Floor and side walls of a drawer for clamps and welding consumables. Depths run back from the rear face of the drawer's front, heights up from the box's underside.

- Slides: their inner faces stand 413.6 mm apart. Each has M4 threads at height 57, at depths 158.8 and 458.8.
- Front: sheet metal with a folded-in grip. Its rear face is upright to about height 92, slopes back 26 mm by 118, and is upright again above that.
- A flat sheet, cut to suit, closes the rear.
- Room: 609 mm deep; nothing higher than 154 mm.
- Contents: 30 kg. The grip is pulled with up to 200 N, which must not peel the front off.
- 600 a year.

The pull has to get from the grip to the slides without bending the front, so the side walls do that work.

Floor and walls are one piece of 1.2 mm DC01, 585 mm long and 413.6 mm wide, with walls 144 mm high. It is laser-cut and bent. At the front each wall is notched round the grip and turns in as two 18 mm flanges. One lies behind the face, from 19 to 90 mm up. The other lies 26 mm further back, behind the grip, from 119 to 144 mm. Spot welds there load the walls along their length, and the walls lead the pull straight to the slide screws.

The floor has its own flanges at both ends, and the walls have theirs at the rear, from 19 mm up to the top, for the closing sheet. Four 4.5 mm holes match the slides' threads.

The model, in OpenSCAD:

```openscad
// Shallow drawer box. A floor and two side walls, all with flanges at both ends, so that the pull on the grip goes
// straight along the walls to the slides. It pulls out toward +x. The origin is the middle of the underside, so that
// a depth d behind the front lies at x = 292.5 - d

$fn = 96;
eps = 0.1;

CLEAR = 4.5;  // for M4
FRAME_X = 510;
FRAME_Y = 310;
POST = 50;
RIVET_NUT_HEAD = 0.5;  // height of its head
MIDDLE_POST = 5;
DRAWER_HEIGHT = 180;  // of the front
DRAWER_SHEET = 1.2;
DRAWER_LENGTH = 585;
DRAWER_LIFT = 28;
DRAWER_HEADROOM = 8;
DRAWER_FLANGE = 18;  // for the spot welds that hold front and back
GRIP_DEPTH = 26;
GRIP_BACK = 34;
SLIDE_THICK = 12.7;
SLIDE_LIFT = 85;
SLIDE_DRAWER_HOLES = 150;
INNER_X = FRAME_X - POST;
BAY_LEFT = INNER_X + MIDDLE_POST - POST / 2;

// Length, width and height of the pan, and where the middle of its slides lies along it and over its floor
length = DRAWER_LENGTH;
width = BAY_LEFT - 2 * (SLIDE_THICK + RIVET_NUT_HEAD);
wall = DRAWER_HEIGHT - DRAWER_LIFT - DRAWER_HEADROOM;
along = DRAWER_LENGTH / 2 - FRAME_Y + DRAWER_SHEET;
level = SLIDE_LIFT - DRAWER_LIFT;

half = DRAWER_SHEET / 2;
corner = 2 * DRAWER_SHEET;
side = width / 2 - half;
end = length / 2 - half;

// Where the side walls turn in, as x, foot and top: behind the front's face, behind its grip, and for the back
grip = DRAWER_HEIGHT - DRAWER_LIFT - GRIP_BACK;
drawer_flanges = [
    [length / 2, DRAWER_FLANGE + 1, grip - GRIP_DEPTH - 2],
    [length / 2 - GRIP_DEPTH, grip + 1, wall],
    [-length / 2, DRAWER_FLANGE + 1, wall]
];

function unit(v) = v / norm(v);
function left(v) = [-v.y, v.x];

// One face of the sheet, a distance to the left of a centre line with square bends of radius r
function sheet_face(points, distance, r) = let (last = len(points) - 1) [
    for (k = [0 : last])
        let (
            a = unit(k == 0 ? points[1] - points[0] : points[k] - points[k - 1]),
            b = unit(k == last ? a : points[k + 1] - points[k])
        )
        each k == 0 || k == last
            ? [points[k] + distance * left(a)]
            : let (steps = $fn / 4, bend = r - cross(a, b) * distance)
              [for (i = [0 : steps])
                  points[k] + r * (b - a) + bend * (a * sin(90 * i / steps) - b * cos(90 * i / steps))]
];

// The section of a drawer's sheet from the corners of its centre line; the inside radius is one thickness.
module bent_profile(points) {
    one = sheet_face(points, half, 1.5 * DRAWER_SHEET);
    other = sheet_face(points, -half, 1.5 * DRAWER_SHEET);
    polygon(concat(one, [for (k = [len(other) - 1 : -1 : 0]) other[k]]));
}

// What a side wall leaves free for the grip
module grip_notch() {
    face = drawer_flanges[0][0] - corner;
    knee = drawer_flanges[0][2];
    back = drawer_flanges[1][0] - corner;
    foot = drawer_flanges[1][1] - 3;
    rotate([90, 0, 0])
        linear_extrude(2 * width, center = true)
            polygon([
                [face, knee], [face + eps, knee], [face + eps, wall + eps],
                [back, wall + eps], [back, foot]
            ]);
}

module side_walls() {
    difference() {
        rotate([90, 0, 90])
            linear_extrude(length - 2 * corner, center = true)
                bent_profile([[-side, wall], [-side, half], [side, half], [side, wall]]);
        grip_notch();
    }
}

module floor_sheet() {
    rotate([90, 0, 0])
        linear_extrude(width - 2 * (corner + DRAWER_SHEET), center = true)
            bent_profile([[-end, DRAWER_FLANGE], [-end, half], [end, half], [end, DRAWER_FLANGE]]);
}

module wall_flanges() {
    for (flange = drawer_flanges) {
        face = flange[0];
        foot = flange[1];
        top = flange[2];
        x = face - sign(face) * half;
        root = face - sign(face) * 2 * corner;
        for (y = [-1, 1])
            translate([0, 0, foot])
                linear_extrude(top - foot)
                    bent_profile([[root, y * side], [x, y * side], [x, y * (width / 2 - DRAWER_FLANGE)]]);
    }
}

module pan_holes() {
    for (s = [-1, 1])
        translate([along + s * SLIDE_DRAWER_HOLES, 0, level])
            rotate([90, 0, 0])
                cylinder(d = CLEAR, h = width + 2 * eps, center = true);
}

difference() {
    union() {
        side_walls();
        floor_sheet();
        wall_flanges();
    }
    pan_holes();
}
```
